Please design the conductor that brings the inner end of a dry-type transformer's secondary out to the neutral link. Measure x from the coil's centreline, y forward from the foil's inner face and z up from the foil's lower edge.

The aluminium foil is 310 mm high and is wound tightly over this part. The aluminium link crosses at y 52 to 84, its underside at z 364.8. Behind the foil is an air duct 10 mm deep; keep 5 mm of it open. Above the coil, insulating blocks leave a gap of 48 mm, centred on x = 0. Another live lead runs below yours, its top at z 349.8, and an earthed clamp lies above at z 377. Stay 10 mm from both.

It carries 208 A continuously, at 1.8 A/mm² or less, and 6 kA for 2 s in a fault. The winding reaches 190 °C, and its joint can't be reached once wound. We need 4,500 a year.

The duct and the lead below both limit thickness to about 5 mm. Bar of 4.76 mm leaves 5.2 mm of duct open and passes 10.2 mm above the other lead.

At 32 mm wide it runs at 208 / 152 = 1.4 A/mm² and clears the blocks by 8 mm a side. The upright covers the foil's full 310 mm, so current enters along the whole height instead of crowding into one spot.

It is sawn from aluminium 1350 bus bar, bent once and welded at both ends, because a bolted joint inside the coil could never be retightened. The bend has an inside radius of 12 mm. Its outer skin stretches 2.38 / 14.38 = 17%, which calls for the soft grade. Edges rounded to 0.8 mm keep the bar from cutting foil or paper.

The front end laps 25 mm under the link and stops 7 mm short of its front edge. That step takes a fillet weld.

The part in build123d (millimetres):

```python
"""Start lead. x and y are the brief's; z = 0 is the underside of the front run, 360 above the foil's lower edge."""

from collections import namedtuple
from build123d import *

RIGHT = (1, 0, 0)
SKIN = 1.52
BUS, BUS_R, BUS_EDGE = 4.76, 12, 0.8  # bus bar with rounded edges, which spare foil and paper
CORNER_R = 2
RAIL_H = 80
FLOOR_Z = RAIL_H + SKIN
PAD_T = 12
LEG = 90
STACK = 120
WINDOW_H = 380
CORE_H = WINDOW_H + 2 * LEG
BOARD_T = 6  # insulating board between the core and the coil, and under the core
WINDING_H = 340
MARGIN = 15
SLEEVE_T = 2
DUCT = 10
BORE_Y = STACK / 2 + BOARD_T
LV_Y = BORE_Y + SLEEVE_T + DUCT
LOWER_Z = FLOOR_Z + PAD_T
CORE_Z = LOWER_Z + BOARD_T
MID_Z = CORE_Z + CORE_H / 2
COIL_TOP = MID_Z + WINDING_H / 2
NEUTRAL_Z = COIL_TOP + 35
WELD_LAND = 7
LEAD_W = 32
LINK_Y = 130
Fold = namedtuple("Fold", "t r width line holes corner", defaults=((), CORNER_R))
FOIL_Z = COIL_TOP - WINDING_H + MARGIN
START_LEAD = Fold(BUS, BUS_R, LEAD_W, [(-BUS / 2, FOIL_Z - NEUTRAL_Z), (-BUS / 2, BUS / 2), (LINK_Y + LEAD_W - WELD_LAND - LV_Y, BUS / 2)])
fold = START_LEAD

with BuildPart() as bar:
    with BuildLine(Plane.YZ) as middle:
        FilletPolyline(*fold.line, radius=fold.r + fold.t / 2)
    with BuildSketch(Plane(middle.line @ 0, x_dir=RIGHT, z_dir=middle.line % 0)):
        RectangleRounded(fold.width, fold.t, BUS_EDGE)
    sweep()

result = bar.part
```
